- Keeps a tall bench cabinet from tipping forward when its drawer and door are open. At least 3.5 N·m is wanted about a tipping line 334 mm in front of the fixing screws.
- Hangs under a 2 mm steel floor whose underside is 24 mm above the bench. Two M5 screws come down through it, 120 mm apart, centred.
- Leave 10 mm over the bench for a lead.
- The cabinet's base ends 24 mm behind the screws.
- Rubber feet, 50 mm across, stand at both ends, centred 181 mm from the middle and 1 mm in front of the screw line. The weight slides in between them from the back, with the floor.
- Damp bench, ethanol wipes.
- 1,000 a year.

Only mass and reach count here, so the cheapest dense stock wins: mild steel flat bar, sawn, drilled, tapped M5 right through and powder coated.

A 40 x 12 mm section leaves 12 mm over the bench and stays 4 mm inside the base's back. At 320 mm long it weighs 1.2 kg: 11.8 N x 0.334 m = 3.9 N·m, above the 3.5 asked.

The length is its fault. The feet leave 312 mm between them, so each end presses 4 mm into the rubber as the floor slides home. A length of 305 mm would clear them and still give 3.75 N·m; that is the first change to make.

The part in CadQuery (millimetres):

```python
"""Counterweight."""

import cadquery as cq


def pairs(x, *others):
    """Places on both sides of the middle."""
    return [(side * x, other) for other in others for side in (-1, 1)]


WEIGHT, WEIGHT_Y, WEIGHT_TAP = (320, 40, 12), 336, 5  # a bar under the back balances the open drawer and door
WEIGHT_SCREWS = pairs(60, WEIGHT_Y)


def about(centre, points):
    return [(centre[0] + x, centre[1] + y) for x, y in points]


result = (
    cq.Workplane("XY")
    .workplane(offset=-WEIGHT[2])
    .box(*WEIGHT, centered=(True, True, False))
    .faces(">Z")
    .workplane(origin=(0, 0, 0))
    .pushPoints(about((0, -WEIGHT_Y), WEIGHT_SCREWS))
    .hole(WEIGHT_TAP)
)
```
